The rim of a thyristor chip blocks 1400 V across 0.4 mm of silicon and needs insulating cover. Heights count from the floor of the copper pocket that holds the stack.

- Pocket: 19 mm across, 1.8 mm deep; its wall is 21.6 mm outside.
- Lower disc: 18 mm across, from 0 to 1.4 mm.
- Chip: 16.5 mm across, tapering to 15.5 mm, from 1.4 to 1.8 mm.
- Upper disc: 14.5 mm across, from 1.8 to 2.9 mm, with a 3.2 mm wide notch round a 0.7 mm trigger wire. Its top carries a strap that must stay free to flex.
- A steel cap of 21.8 mm bore is later lowered over everything.
- At least 3.5 mm over the surface from upper disc to copper, in dry nitrogen.
- Up to 125 °C; must not strain chip or wire.
- For 50,000 devices a year.

Only a liquid can reach all round the chip's rim and into the notch, and only a soft solid will leave chip and wire unstrained. Silicone is both, and it stands 125 °C.

It is poured round the soldered stack and cures in place. The pocket holds the lower part. Above it, a removable PTFE ring standing on the pocket's wall shapes the outside to 20.8 mm. That leaves a 0.4 mm land for the ring and keeps the coating 0.5 mm clear of the cap.

The top is level with the upper disc, at 2.9 mm: the rims of chip and discs are buried and the notch is filled, but the strap above stays free. From the disc's rim the surface runs 3.15 mm outwards and 1.1 mm down to the copper, 4.2 mm in all.

The model, in build123d:

```python
"""Edge coating."""

from math import radians, tan
from build123d import *

STUD_D = 12
STUD_L = 18
TIP_D = 8
TIP_L = 2.4
NECK_D, NECK_L, NECK_R = 9.7, 3, 0.5  # relief under the 10.1 core of a tapped sink
HEX_AF, HEX_D, HEX_H, HEX_CHAMFER = 26.85, 29.8, 5, 0.5  # once plated, 27 -0.28 across flats and 30 at most over corners
SEAT_D = 26.6  # bears on the heat sink
COLLAR_D, COLLAR_H = 21.6, 2  # centres the weld ring and the cap
POCKET_D, POCKET_H, POCKET_R = 19, 1.8, 0.4  # its floor carries the chip stack
RING_T = 0.8
RIDGE_H = 0.3
CAP_H = 15.9
ANODE_DISC_D, ANODE_DISC_T = 18, 1.4
CHIP_D, CHIP_T, CHIP_BEVEL = 16.5, 0.4, 0.5
CATHODE_DISC_D, CATHODE_DISC_T = 14.5, 1.1
GATE_PAD_X, NOTCH_W = 6.1, 3.2
COATING_D = 20.8
GATE_X = 3.5
GATE_H = 7.8
PINCH_W, PINCH_TIP_W, PINCH_T, PINCH_L, PINCH_RAMP = 2.1, 2, 0.9, 3.8, 0.8
TAG_H = 2.8
GATE_WALL = 0.35
WIRE_D, WIRE_FOOT_D, WIRE_FOOT_H = 0.7, 1.4, 0.4
WIRE_RISE, WIRE_ANGLE, WIRE_R = 4.2, 45, 1.5  # relief bends
WIRE_SHIFT = GATE_PAD_X - GATE_X
Z_RING = STUD_L + HEX_H
Z_CAP = Z_RING + RING_T + RIDGE_H
Z_TOP = Z_CAP + CAP_H
Z_COLLAR = Z_RING + COLLAR_H
Z_POCKET = Z_COLLAR - POCKET_H
Z_CHIP = Z_POCKET + ANODE_DISC_T
Z_CHIP_TOP = Z_CHIP + CHIP_T
Z_STRAP = Z_CHIP_TOP + CATHODE_DISC_T
PINCH = (PINCH_L, TAG_H / 2, PINCH_W, PINCH_TIP_W, PINCH_T, PINCH_RAMP)
ON_FLOOR = (Align.CENTER, Align.CENTER, Align.MIN)


def flattened(d, bottom, top, end, skin=0):
    """A round stem whose end is squeezed flat across X; with a skin, what lies inside it."""
    length, belly, width, tip, thick, ramp = end
    neck = top - length
    with BuildPart() as stem:
        with BuildSketch(Plane.XZ):
            with BuildLine():
                shoulder = TangentArc((width / 2 - skin, top - belly), (d / 2, neck), tangent=(0, -1))
                side = TangentArc(shoulder @ 0, (tip / 2 - skin, top), tangent=(0, 1))
                Polyline(side @ 1, (0, top), (0, bottom), (d / 2, bottom), shoulder @ 1)
            make_face()
        revolve(axis=Axis.Z)
        with BuildSketch(Plane.XZ):
            with BuildLine():
                run_in = TangentArc((thick / 2 - skin, neck + ramp), (d / 2 + 0.1, neck - skin), tangent=(0, -1))
                Polyline(run_in @ 1, (width, neck - skin), (width, top), (thick / 2 - skin, top), run_in @ 0)
            make_face()
            mirror(about=Plane.YZ)
        extrude(amount=width, both=True, mode=Mode.SUBTRACT)
    return stem.part


def gate_wire(top):
    """An upright wire on a headed foot; two opposite relief bends shift it under its tube."""
    knee = WIRE_RISE + WIRE_R * tan(radians(WIRE_ANGLE / 2))
    with BuildPart() as wire:
        with BuildLine(Plane.XZ):
            FilletPolyline((0, 0), (0, knee), (-WIRE_SHIFT, knee + WIRE_SHIFT / tan(radians(WIRE_ANGLE))),
                           (-WIRE_SHIFT, top), radius=WIRE_R)
        with BuildSketch():
            Circle(WIRE_D / 2)
        sweep()
        Cylinder(WIRE_FOOT_D / 2, WIRE_FOOT_H, align=ON_FLOOR)
    return wire.part


def make_base():
    with BuildPart() as base:
        with BuildSketch(Plane.XZ) as half:
            Polygon((0, 0), (TIP_D / 2, 0), (STUD_D / 2, TIP_L),
                    (STUD_D / 2, STUD_L - NECK_L), (NECK_D / 2, STUD_L - NECK_L), (NECK_D / 2, STUD_L),
                    (SEAT_D / 2, STUD_L), (HEX_D / 2, STUD_L + HEX_CHAMFER), (HEX_D / 2, Z_RING),
                    (COLLAR_D / 2, Z_RING), (COLLAR_D / 2, Z_COLLAR), (POCKET_D / 2, Z_COLLAR),
                    (POCKET_D / 2, Z_POCKET), (0, Z_POCKET), align=None)
            fillet(half.vertices().sort_by_distance((POCKET_D / 2, Z_POCKET))[0], POCKET_R)
            fillet(half.vertices().sort_by_distance((NECK_D / 2, STUD_L))[0], NECK_R)
        revolve(axis=Axis.Z)
        with BuildSketch():
            RegularPolygon(HEX_AF / 2, 6, major_radius=False)
        extrude(amount=Z_COLLAR, mode=Mode.INTERSECT)
    return base.part


def make_anode_disc():
    # Shields the silicon from the expansion of the copper
    with BuildPart() as disc:
        Cylinder(ANODE_DISC_D / 2, ANODE_DISC_T, align=ON_FLOOR)
    return disc.part


def make_chip():
    # PNPN, anode below, cathode and edge gate on top, bevelled rim
    with BuildPart() as chip:
        Cone(CHIP_D / 2, CHIP_D / 2 - CHIP_BEVEL, CHIP_T, align=ON_FLOOR)
    return chip.part


def make_cathode_disc():
    # The notch clears the gate pad
    with BuildPart() as disc:
        with BuildSketch():
            Circle(CATHODE_DISC_D / 2)
            SlotCenterPoint((CATHODE_DISC_D / 2, 0), (GATE_PAD_X, 0), NOTCH_W, mode=Mode.SUBTRACT)
        extrude(amount=CATHODE_DISC_T)
    return disc.part


def make_gate_lead():
    # Runs from the gate pad into the pinch of its tube
    top = Z_TOP + GATE_H - Z_CHIP_TOP
    round_top = top - PINCH_L - PINCH_RAMP
    with BuildPart() as lead:
        add(gate_wire(round_top))
        add(Pos(X=-WIRE_SHIFT) * Rot(Z=90) * flattened(WIRE_D, round_top, top, PINCH, GATE_WALL))
    return lead.part


# Buries the rims of the chip and of both discs, and fills the gate notch
with BuildPart() as coating:
    Cylinder(COATING_D / 2, Z_STRAP - Z_POCKET, align=ON_FLOOR)
    with Locations((0, 0, -Z_POCKET)):
        add([make_base(), Pos(Z=Z_POCKET) * make_anode_disc(), Pos(Z=Z_CHIP) * make_chip(),
             Pos(Z=Z_CHIP_TOP) * make_cathode_disc(), Pos(GATE_PAD_X, 0, Z_CHIP_TOP) * make_gate_lead()], mode=Mode.SUBTRACT)

result = coating.part
```
